A finger-operated latch keeps the dust bin in the rear of a robot vacuum cleaner: it must snap in when the bin is pushed home, and hold 45 N if someone lifts the robot by its bin. It slides up and down in the bin's rear; measured rearward from the bin wall's rim and upward from a spring shelf, the wall in front and the guides behind leave 17.0 mm at 8 mm height and close in by 1 degree each going up, the side guides are 24.2 mm apart, and a roof at 31.2 mm has a slot 12.8 mm wide. The housing's catch is an edge 34 mm up, with its holding face 15.25 mm to the rear and 2 mm of room above the edge; a spring of 8 mm outside and 6.8 mm inside diameter, 8.5 mm to the rear, pushes up with 2 N at 29.3 mm length, and a finger reaches in through a window 19.6 mm wide, from 5 to 22 mm up, in a rear wall about 24 mm back. The yearly need is 100,000.

The latch slides each time the bin is emptied, without grease, so I mould it in acetal. It is a hollow block, 24 x 16.8 mm at the foot. Front and back lean 1 degree like their guides, so it loosens as it goes down.

A tooth 12 mm wide rises through the roof's slot to 35.7 mm, 1.7 mm above the catch's edge. At 45 N its face sees 45 / (12 x 1.7) = 2.2 MPa on average. Its front slopes at 22 degrees and starts below the edge, so pushing the bin in drives the latch down.

A press of 3 mm clears the edge by 1.3 mm. The finger tab, 17.4 mm wide and 2.5 mm thick, then rests on the window's sill. A 4 mm peg inside keeps the spring in place. A small pocket thins the tooth.

The model, in CadQuery:

```python
"""Bin latch. Its front leans as the bin's wall does, and its back as the guides behind it do.
x runs to the right, y forward and z up, from the floor under the robot's centre: the bin wall's rim is at y = -138, and the spring shelf at z = 38."""

import math

import cadquery as cq

DRAFT = 0.6
THIN_R = 0.8
ROOT_R = 0.5
BODY_R = 162.5
DECK = 74
COVER_REAR_R = 153
BIN_DRAFT = 1
LID_Z = (69.5, 71.3)
LATCH_X = 12
LATCH_Y = (-154.5, -137.7)
LATCH_Z = (46, 69.1)
LATCH_SPRING_Y = -146.5


def pad(x0, x1, y0, y1, r, start, end, draft=0):
    """Extrudes a rectangle with corners of radius r from start up to end, its walls leaning in toward the end."""
    outline = cq.Sketch().rect(x1 - x0, y1 - y0).vertices().fillet(r)
    plane = cq.Workplane("XY", origin=((x0 + x1) / 2, (y0 + y1) / 2, start))
    return plane.placeSketch(outline).extrude(end - start, taper=draft)


def box(p0, p1):
    """Selects what lies wholly between two corners."""
    return cq.selectors.BoxSelector(p0, p1, boundingbox=True)


(y0, y1), (z0, z1), catch_y = LATCH_Y, LATCH_Z, -COVER_REAR_R
ceiling = z1 - 1.8

body = pad(-LATCH_X, LATCH_X, y0, y1, 1, z0, z1, BIN_DRAFT).faces(">Z").edges().fillet(ROOT_R)
tab = pad(-LATCH_X + 3.3, LATCH_X - 3.3, -BODY_R + 0.8, y0 + 1, 1.5, z0, z0 + 2.5)
catch = (
    cq.Workplane("YZ", origin=(-6, 0, 0))
    .polyline([
        (catch_y, z1 - 1),
        (catch_y + 7, z1 - 1),
        (catch_y + 7, LID_Z[1]),
        (catch_y + 1, DECK - 0.3),
        (catch_y, DECK - 0.3),
    ])
    .close()
    .extrude(12)
)
pocket = pad(-LATCH_X + 1.8, LATCH_X - 1.8, y0 + 1.8, y1 - 1.8, 1.5, z0, ceiling, BIN_DRAFT)

pin_length = 11 - 1.8
spring_pin = cq.Solid.makeCone(
    2,
    2 - pin_length * math.tan(math.radians(DRAFT)),
    pin_length,
    cq.Vector(0, LATCH_SPRING_Y, ceiling),
    cq.Vector(0, 0, -1),
)

latch = body.union(tab).union(catch).cut(pocket).union(cq.Workplane(obj=spring_pin))

# The catch's foot
latch = latch.edges(box((-6.1, catch_y - 0.1, z1 - 0.1), (6.1, catch_y + 7.1, z1 + 0.1))).fillet(ROOT_R)

# The pocket's ceiling with the pin's root, and the tab's root
latch = latch.edges(
    box((-LATCH_X, y0, ceiling - 0.1), (LATCH_X, y1, ceiling + 0.1))
    + box((-9, y0 - 0.3, z0 - 0.1), (9, y0 + 0.3, z0 + 2.6))
).fillet(THIN_R)

slot = pad(-4.2, 4.2, catch_y + 1.8, catch_y + 3, 0.5, z1 - 2, LID_Z[1] - 0.4, DRAFT)
latch = latch.cut(slot.faces(">Z").edges().fillet(0.3))

result = latch
```
